Job: keep stalks from wrapping round the upper feed roller of a chaff cutter, and wall off the knives in front of it.

Positions are from that roller's axis at rest, forward and up.
- Roller: 45 mm radius over its teeth. It rises 30 mm and moves up to 2.7 mm forward on the way.
- Support: a 20 mm square steel bar, its rear face 54 mm forward and its middle 106.5 mm up. One screw at each end holds it, so it can turn.
- Side plates: 216 mm apart and 10 mm thick, each with a 9 mm hole 52 mm forward and 3.5 mm up.
- Knives: 145.3 mm radius about an axis 230 mm forward and 92 mm down.
- The crop must pass below at full lift.
- Load: 650 N from wrapped crop at the lower edge.
- 600 a year.

A flat 4 mm plate of S235 does the job. It is laser-cut and welded to the rear face of the square bar, and hangs close in front of the roller. At the roller's most forward point about 2 mm remains to the teeth.

The plate is 214 mm wide, which leaves 1 mm at each side, and 120 mm high. Its lower edge is 8.5 mm below the roller's rest axis. At full lift the roller's underside is still 6 mm lower, so the plate does not narrow the crop's path.

The bar alone would let the plate swing, with 650 N acting 115 mm below its screws. A tab at each side therefore enters the side plate's hole by 8 mm. Each tab is 7.5 × 4 mm, 8.5 mm across its corners, so it fits a 9 mm hole. Shear is 650 × 115 / 103 / 60 = 12 MPa. Chamfered tips help the tabs in as the side plates go on.

The part in CadQuery (millimetres):

```python
"""Stripper. Clears the upper roller, holds the stalks' tails down, and walls the knives off from the feed.

Drawn flat: X runs across, Y up and Z forward. The origin is the middle of the lower edge, on the face toward
the roller: 50 mm forward of the roller's rest axis and 8.5 mm below it.
TIE_Y, STRIPPER_Z and STRIPPER_AT count from the machine's front and the ground; there that axis is 430 mm back and 906.5 mm up.
"""

import cadquery as cq

BED_X = 120
SHEET = 2
HEAD_PLAY = 2
SIDE_T = 10
PLATE_X = BED_X - HEAD_PLAY
THROAT = PLATE_X - SIDE_T
TIE, TIE_Y = 20, (366, 535)  # square bars between the side plates
STRIPPER_Z = (898, 1018)
STRIP_T = 4
STRIPPER_AT, STRIPPER_TAB = (TIE_Y[0] + (TIE + STRIP_T) / 2, 910), (7.5, 8)  # its tabs' place, their width and depth in the side plates


def flat_sheet(half, length, t=SHEET):
    return cq.Workplane("XY").box(2 * half, length, t, centered=(True, False, False))


wide, deep = STRIPPER_TAB
tabs = (  # keep it from swinging about its tie bar's screws
    cq.Workplane("XY")
    .center(0, STRIPPER_AT[1] - STRIPPER_Z[0])
    .rect(2 * (THROAT + deep), wide)
    .extrude(STRIP_T)
    .edges("|Z")
    .chamfer(1.5)
)
stripper = flat_sheet(THROAT - 1, STRIPPER_Z[1] - STRIPPER_Z[0], STRIP_T).union(tabs)

result = stripper
```
